- Datum: the screw axis, and the face where the nut's flange seats.
- Ball nut: a 28 g6 pilot reaches 40 mm forward from the flange face. The flange is 10 mm thick, with flats 20 mm above and below the axis. It has six 5.5 mm holes on a 38 mm circle: one level with the axis on each side, and one 45° above and below each of these.
- Machine table: its underside is 20 mm above the axis, with four M5 clearance holes, 40 mm across by 24 mm along. Screws come from above.
- The part passes the nut's push and pull on to the table, 2,200 N at most, and keeps the nut from turning.
- Room: bed 25 mm below the axis, channel 70 mm wide, 45 mm along the screw.
- Mass limit 0.25 kg, because it moves with the table.
- 5,000 a year; tooling money 5,000 euros.

Mass picks the metal: this shape weighs about 139 g in 6061-T6 and about 400 g in steel.

One section runs the whole length, so it is sawn from a hollow extrusion. At 5,000 a year a small die spares boring 28 mm from solid. The table face, ends and bore are then machined, the threads tapped and the part anodised.

The length is 40 mm, to hold the whole pilot. The height is 40 mm, which puts the table face level with the flange's flat, so both can be aligned on a surface plate. The width of 52 mm leaves 3.5 mm of metal outside the table threads. The lower corners are cut back 10 mm, saving 11 g.

All ten threads are M5. Those for the flange have 12 mm of full thread, so a 20 mm screw through the flange engages 10 mm, twice its diameter. Four table screws at 5 Nm clamp with 20 kN, and at a friction of 0.1 they hold 2.0 kN, which is 0.2 kN short of the nut's push. So they must be of class 8.8 or higher and tightened to 6 Nm: that clamps with 24 kN and holds 2.4 kN.

The model, in CadQuery:

```python
"""Nut bracket, upside down: the table face is at y = -20.

The screw's axis is z, with the origin at mid-length; the nut's flange seats at z = -20.
"""

from math import cos, radians, sin
import cadquery as cq

EDGE = 1  # chamfer of outer edges and bores
NUT_D = 28
NUT_CIRCLE = 38
NUT_ANGLES = (-45, 0, 45, 135, 180, 225)
NUT_HOLES = [(NUT_CIRCLE / 2 * cos(radians(a)), NUT_CIRCLE / 2 * sin(radians(a))) for a in NUT_ANGLES]
M5 = 5
M5_CORE = 4.2
BRACKET_W, BRACKET_H = 52, 40
BRACKET_L, BRACKET_CORNER = 40, 10
TABLE_SPAN, TABLE_ROWS = 40, 24  # four M5 for the table
TABLE_HOLES = [(x * TABLE_SPAN / 2, y * TABLE_ROWS / 2) for x in (-1, 1) for y in (-1, 1)]
TAP_LEAD, TAP_ROOM = 2, 2  # the tap's cone past the full thread, and core hole past its tip
TABLE_TAP, FLANGE_TAP = 10 + TAP_LEAD, 12 + TAP_LEAD


def symmetric(right):
    """A whole outline, anticlockwise, from its right half."""
    return right + [(-x, y) for x, y in reversed(right)]


BRACKET_OUTLINE = symmetric([(BRACKET_W / 2, -BRACKET_H / 2), (BRACKET_W / 2, BRACKET_H / 2 - BRACKET_CORNER),
                             (BRACKET_W / 2 - BRACKET_CORNER, BRACKET_H / 2)])

bracket = (
    cq.Workplane("XY")
    .polyline(BRACKET_OUTLINE).close()
    .extrude(BRACKET_L / 2, both=True)
    .edges("#Z or <Y").chamfer(EDGE)
)
for face in (">Z", "<Z"):
    bracket = (
        bracket.faces(face).workplane(origin=(0, 0, 0))
        .cskHole(NUT_D, NUT_D + 2 * EDGE, 90)
    )
for face, places, depth in (("<Z", NUT_HOLES, FLANGE_TAP), ("<Y", TABLE_HOLES, TABLE_TAP)):
    bracket = (
        bracket.faces(face).workplane(origin=(0, 0, 0))
        .pushPoints(places)
        .cboreHole(M5_CORE, M5, depth, depth + TAP_ROOM)  # M5 thread over its core hole
    )

result = bracket
```
